- Centres a drone rotor in its bearings and holds it down against 40 N of upward thrust at 6,200 rpm. Drive torque goes from the magnets straight into the bell, not through this part.
- Heights are from the motor's mounting face, upward.
- Two bearings, 5 mm bore, at 0 to 4 and 10.5 to 14.5 mm, with a spacer between their inner rings.
- The aluminium bell sits on the upper inner ring: 5 mm bore from 14.5 to 19.9 mm, then a 7 mm recess up to its top face at 21 mm. It must stay fixed on the shaft.
- The propeller's plate, 4.5 mm thick, lies on that face and centres by a 4 mm hole.
- From below, an M3 x 5 screw with a 1 mm washer clamps the lower inner ring.
- Outdoors, in showers. 600 a year.

Thrust tries to lift the bell off, so the shaft needs a head above the bell and a screw below the bearings. The head is 6.9 mm across and 1 mm thick, and lies 0.1 mm below the propeller's seat, so the plate rests on the bell alone.

I turn it from 303 stainless, which cuts cleanly and stands rain. The journal is 4.99 mm and slides through both bearings. Above them the shaft grows to 5.015 mm, a 0.015 mm press in the bell. Both diameters are finished in one chucking, so they run true to each other.

The lower end stops 0.2 mm inside the bearing's face. The washer therefore clamps the ring and not the shaft. Behind the M3 thread the wall is 1 mm, and 40 N over that section is only about 3 MPa.

On top, a 3.96 mm pilot centres the propeller and stands 2 mm above its plate.

The model, in FreeCAD:

```python
"""Motor shaft."""

import FreeCAD as App
import Part
from FreeCAD import Vector

LEAD_IN = 0.3
BEARING_W = 4
SPACER_L = 6.5
JOURNAL_D = 4.99
SEAT_DEPTH = 2 * BEARING_W + SPACER_L
PROP_SEAT = 21
SHAFT_PRESS, SHAFT_HEAD, SHAFT_HEAD_T, SHAFT_START, SHAFT_THREAD, SHAFT_DRILLED = 5.015, 6.9, 1, 0.2, 6, 8.5
PILOT_FIT = 3.96
PILOT_TOP = 27.5


def along_z(d, z0, z1):
    """Round bosses or holes."""
    return Part.makeCylinder(d / 2, z1 - z0, Vector(0, 0, z0))


def turn(profile):
    """Revolves corners (radius, place along the axis)."""
    points = [Vector(r, 0, z) for r, z in profile]
    face = Part.Face(Part.makePolygon(points + points[:1]))
    return face.revolve(Vector(0, 0, 0), Vector(0, 0, 1), 360)


HEAD_SEAT = PROP_SEAT - SHAFT_HEAD_T - 0.1
SHAFT_JOURNAL = [(JOURNAL_D / 2 - LEAD_IN, SHAFT_START), (JOURNAL_D / 2, SHAFT_START + LEAD_IN), (JOURNAL_D / 2, SEAT_DEPTH), (SHAFT_PRESS / 2, SEAT_DEPTH + 0.5), (SHAFT_PRESS / 2, HEAD_SEAT)]
SHAFT_PILOT = [(PILOT_FIT / 2 - 0.5, PILOT_TOP), (PILOT_FIT / 2, PILOT_TOP - 0.5), (PILOT_FIT / 2, HEAD_SEAT + SHAFT_HEAD_T), (SHAFT_HEAD / 2, HEAD_SEAT + SHAFT_HEAD_T)]

shaft = turn([(0, SHAFT_START), *SHAFT_JOURNAL, (SHAFT_HEAD / 2, HEAD_SEAT), *SHAFT_PILOT[::-1], (0, PILOT_TOP)])
shaft = shaft.cut(along_z(3, 0, SHAFT_START + SHAFT_THREAD))
shaft = shaft.cut(along_z(2.5, 0, SHAFT_START + SHAFT_DRILLED))

result = shaft
Part.show(result)
```
